Driven by a 3 W motor at 4,500 rpm, this rotor of a handheld fan turns clockwise seen from the front and must blow at least 3 m/s forward. Measured forward from the motor's face, the shaft is 11 mm long and 2 mm thick with a 2.1 mm knurl, the motor's hooks reach 1.45 mm out to a radius of 13.7 mm, and the front hub's fixed hooks begin at 13.9 mm. The guard's bore is 84.6 mm, two lamps reach in to a radius of 40 mm, the rear spokes lie 8 mm behind the motor's face at the blade tips, and all of these need at least 1 mm of air; the rotor must survive a 1 m fall, and 200,000 a year are wanted.

The air speed fixes the pitch: a 60 mm lead gives 0.060 × 75 = 4.5 m/s in theory, which leaves a third for slip. Seven swept blades reach a radius of 35 mm, about 5 mm short of the lamps.

PP is light and tough enough to bend rather than chip in a fall. At any radius a blade covers at most about 42 degrees of its 51 degree share, so the blades don't overlap along the axis and a straight-pull mould makes them. The sprue sits at the hub's centre for balance.

At 4,500 rpm the torque can't exceed 3 / 471 = 6.4 N·mm. A 1.9 mm bore pressed over the 2.1 mm knurl for some 6 mm should carry it, without a screw or insert; the grip is to be tested.

The hub is 26 mm across and hollow, with 1.2 mm walls. It runs from 3.0 to 12.4 mm ahead of the motor's face, and so clears the hooks by 1.5 mm at both ends.

The model, in CadQuery:

```python
"""Impeller, drawn about its axis: Z toward the front, 0 lies 2.8 mm ahead of the motor's face."""

from math import cos, radians, sin, tan

import cadquery as cq

DRAFT = 1
BLADES = 7
BLADE_EDGE = [(12, -26), (15, -22.5), (20.5, -15), (25.5, -6.5), (31, 2), (34, 7.5), (35, 13), (35.1, 20), (35, 28),
              (34.2, 35), (32.7, 38.3), (30.5, 38), (27, 33.5), (23, 26.5), (20, 22), (15, 18.5), (12, 17)]
BLADE_FIELD = [(10, 18), (40, 48), (41, 25), (39, -7.5), (10.7, -42)]  # from gap to gap, where the mould parts
BLADE_LEAD, BLADE_T, BLADE_Z = 60, 1.2, 4.1
ROTOR_R, ROTOR_BACK, ROTOR_FRONT, ROTOR_WALL, ROTOR_BOSS_R = 13, 0.2, 9.6, 1.2, 2.4
SHAFT_GRIP = 0.1  # 0.2 over the shaft's 2.1 knurl, which is drawn plain
MOTOR_L = 12.3
SHAFT_D = 2
SHAFT_L = 11
MOTOR_SEAT = 15.1
MOTOR_FACE = MOTOR_SEAT - MOTOR_L
SLOPE = tan(radians(DRAFT))


def polar(r, clockwise):
    return r * sin(radians(clockwise)), r * cos(radians(clockwise))


def blade_layer(plan, ahead, behind, draft=0):
    """What lies within a plan and between two heights, ahead of and behind the top blade's screw surface."""
    z0, height, per_mm = -5, 15, 360 / BLADE_LEAD
    first, last = ((BLADE_Z - z0 + 1 + dz) * per_mm for dz in (ahead, -behind))
    sector = (
        cq.Workplane(origin=(0, 0, z0 - 1))
        .polyline([polar(8, first), polar(8, last), polar(60, last), polar(60, first)])
        .close()
        .twistExtrude(height + 2, (height + 2) * per_mm)
    )
    return cq.Workplane(origin=(0, 0, z0)).placeSketch(plan).extrude(height, taper=draft).intersect(sector)


def behind_blade():
    points = [polar(*p) for p in BLADE_FIELD]
    plan = cq.Sketch().polygon(points + points[:1])
    return blade_layer(plan, 0, 17, 3)


def around(part):
    return cq.Workplane().polarArray(0, 0, 360, BLADES).eachpoint(lambda loc: part.val().moved(loc))


height, under, boss = ROTOR_FRONT - ROTOR_BACK, ROTOR_FRONT - ROTOR_WALL, ROTOR_BACK + 1.5
inner, bore, shaft_end = ROTOR_R - ROTOR_WALL, (SHAFT_D - SHAFT_GRIP) / 2, SHAFT_L - MOTOR_FACE
plan = cq.Sketch().spline([cq.Vector(*polar(*p)) for p in BLADE_EDGE]).close().assemble()

# behind each blade the hub's draft runs the other way
root = cq.Workplane(
    obj=cq.Solid.makeCone(ROTOR_R + 0.05, ROTOR_R + 0.05 + height * SLOPE, height, cq.Vector(0, 0, ROTOR_BACK))
).intersect(behind_blade())
blade = blade_layer(plan, BLADE_T / 2, BLADE_T / 2)

cavity_profile = (
    cq.Sketch()
    .polygon([(0, 0), (inner, 0), (inner - under * SLOPE, under), (ROTOR_BOSS_R + 0.2, under), (ROTOR_BOSS_R, boss),
              (bore + 0.3, boss), (bore, boss + 0.5), (bore, shaft_end), (0, shaft_end), (0, 0)])
    .vertices(">Y")
    .fillet(0.5)
    .reset()
)
cavity = cq.Workplane("XZ").placeSketch(cavity_profile).revolve(360, (0, 0, 0), (0, 1, 0))

impeller = (
    cq.Workplane(obj=cq.Solid.makeCone(ROTOR_R, ROTOR_R - height * SLOPE, height, cq.Vector(0, 0, ROTOR_BACK)))
    .union(around(root))
    .union(around(blade))
    .cut(cavity)
)

result = impeller
```
